- Task: hang a scanning lidar in a hole of a robot's deck, with its scan level.
- Datum: the lidar's axis and the deck's underside; x is across, y toward the rear.
- Lidar: 0.21 kg, body 76 mm across where it passes the deck, foot 60 × 60 mm, four M3 threads from below on a 44 mm square. The foot must sit 36 mm below the deck.
- Its lead leaves the front side, 16 mm above the foot.
- Deck: aluminium, 5 mm, with an 80 mm hole and M4 threads at x = ±48, y = ±18 mm.
- A battery begins 33 mm behind the axis and is lowered past.
- Shock: 5 g, about 10 N.
- Dry interior; 300 a year.

The load is tiny, so stiffness and cheap making decide. A strip of 2 mm DC01 steel, laser-cut and folded four times, makes a trough with two flanges. It needs no tool at 300 a year. Zinc plating protects it.

The trough is 70 mm wide inside, which leaves 5 mm each side of the lidar's foot. Its floor lies 36 mm under the flanges' upper faces, and these bear flat on the deck, so the deck sets the scan level. Both ends are open, and the lead leaves forward without a hole.

The strip is 60 mm long in y, as long as the foot, and ends 3 mm before the battery. The flanges reach 116 mm overall, with room for M4 heads beside the bends. Floor holes are 3.4 mm and flange holes 4.5 mm, so the lidar can be centred in the deck's hole before the screws are tightened.

CAD program (build123d, mm):

```python
"""Lidar bracket. The lidar's axis is at x = y = 0; z counts up from the ground under the robot, so the deck's underside is at z = DECK_Z."""

from build123d import *

DECK_Z = 164
TRAY_T = 2
LIDAR_Y, LIDAR_D, LIDAR_Z, LIDAR_HOLES, LIDAR_BRACKET = -121, 76, 128, 44, (116, 54, 96)
CLEAR = {3: 3.4, 4: 4.5, 5: 5.5, 6: 6.6, 10: 10.2}  # holes that screws pass through
SIDES = (-1, 1)


def grid(w, d, x=0, y=0):
    return [(x + i * w / 2, y + j * d / 2) for j in SIDES for i in SIDES]


def folded(path, thickness, length, radius):
    """Sheet along a path (x, z) of its middle, length long in y, with bends of that inner radius."""
    with BuildPart() as sheet:
        with BuildSketch(Plane.XZ):
            with BuildLine():
                FilletPolyline(path, radius=radius + thickness / 2)
            trace(line_width=thickness)
        extrude(amount=length / 2, both=True)
    return sheet.part


def hat(inner, span, low, high, thickness, length):
    """A trough with its floor's top at low and its two flanges' tops at high."""
    x, t = inner / 2 + thickness / 2, thickness / 2
    return folded([(-span / 2, high - t), (-x, high - t), (-x, low - t), (x, low - t), (x, high - t), (span / 2, high - t)], thickness, length, thickness)


BRACKET_BOLTS = grid(LIDAR_BRACKET[2], 36, 0, LIDAR_Y)

with BuildPart() as bracket:
    add(hat(LIDAR_D - 6, LIDAR_BRACKET[0], LIDAR_Z, DECK_Z, TRAY_T, LIDAR_BRACKET[1] + 6))
    with Locations(*[(x, y, LIDAR_Z) for x, y in grid(LIDAR_HOLES, LIDAR_HOLES)]):
        Hole(CLEAR[3] / 2, TRAY_T)
    with Locations(*[(x, y - LIDAR_Y, DECK_Z) for x, y in BRACKET_BOLTS]):
        Hole(CLEAR[4] / 2, TRAY_T)

result = bracket.part
```
